A spirit level is read by a 10 mm bubble in mineral spirit, held in a clear tube that lies in a half-round bed 9.3 mm wide and 35 mm long. With the tube's mouth as datum, the window is centred 15.5 mm down and shows 26 mm of the tube from both faces; an acrylic cap stands 1.5 mm above the mouth, reaches 2 mm into it with a 6.1 mm plug, and is welded to the rim on a 7.4 mm circle. The bubble must move at least 2 mm for a tilt of 15 mm/m and read either way up, at 0 to 50 °C; 400,000 tubes are needed a year.

Reading either way up calls for a bore that is widest in the middle all round. A barrel of 180 mm radius moves the bubble 2 mm at 2/180, or 11 mm/m. It is 6.6 mm across at its widest and 18 mm long.

The tube is injection moulded in acrylic, which is clear and welds to the cap. A barrel-shaped core would have to stretch the bore by more than 6% on leaving, and acrylic would crack. So the moulded bore is plain, 6.2 mm at the mouth with 0.6° of draft, and the barrel is bored in it afterwards.

Outside, 9 mm leaves 0.15 mm all round for setting the tube true in glue. One end is closed, so only one joint has to seal. Two rings, 13 mm apart and 0.4 mm wide, leave 1.3 mm at each end of a centred bubble. They are grooves, formed by the two mould jaws that shape the outside.

CAD program (FreeCAD, mm):

```python
"""Vial tube, mouth up. The origin is on its axis at the window's centre, 15.5 mm below the mouth."""

from math import radians, sqrt, tan
import FreeCAD as App
import Part
from FreeCAD import Vector

DRAFT = 0.6
CORNER_R = 0.6
VIAL_D, RING_GAP, RING_W, RING_DEEP = 9, 13, 0.4, 0.15
VIAL_LONG, VIAL_END = 34, 1.5
BARREL_D, BARREL_R, BARREL_HALF = 6.6, 180, 9  # the bubble moves 2 mm for a tilt of 11 mm/m
MOUTH_D, RUN_OUT = 6.2, (0.3, 1)  # the moulded bore; the barrel is bored in it, and runs out so far in and along
THROAT_R = BARREL_D / 2 - BARREL_R + sqrt(BARREL_R**2 - BARREL_HALF**2)
MOUTH_Z = VIAL_LONG / 2 - VIAL_END


def vial_bore():
    """The inside of a vial: the moulded bore, and the barrel that is bored in it."""
    end_r = MOUTH_D / 2 - 2 * MOUTH_Z * tan(radians(DRAFT))
    bore = Part.makeCone(end_r, MOUTH_D / 2, 2 * MOUTH_Z, Vector(0, 0, -MOUTH_Z))
    bore = bore.makeFillet(CORNER_R, [e for e in bore.Edges if e.BoundBox.ZMax < 0])

    r, z = THROAT_R - RUN_OUT[0], BARREL_HALF + RUN_OUT[1]
    start, end = Vector(THROAT_R, 0, -BARREL_HALF), Vector(THROAT_R, 0, BARREL_HALF)
    arc = Part.Arc(start, Vector(BARREL_D / 2, 0, 0), end).toShape()
    lines = Part.makePolygon(
        [end, Vector(r, 0, z), Vector(0, 0, z), Vector(0, 0, -z), Vector(r, 0, -z), start]
    )
    profile = Part.Face(Part.Wire([arc] + lines.Edges))
    barrel = profile.revolve(Vector(0, 0, 0), Vector(0, 0, 1), 360)
    return bore.fuse(barrel)


tube = Part.makeCylinder(VIAL_D / 2, VIAL_LONG - VIAL_END, Vector(0, 0, MOUTH_Z + VIAL_END - VIAL_LONG))
tube = tube.cut(vial_bore())

# The two rings that the bubble is read between
for ring_z in (-RING_GAP / 2, RING_GAP / 2):
    base = Vector(0, 0, ring_z - RING_W / 2)
    ring = Part.makeCylinder(VIAL_D / 2 + RING_DEEP, RING_W, base)
    ring = ring.cut(Part.makeCylinder(VIAL_D / 2 - RING_DEEP, RING_W, base))
    tube = tube.cut(ring)

result = tube
Part.show(result)
```
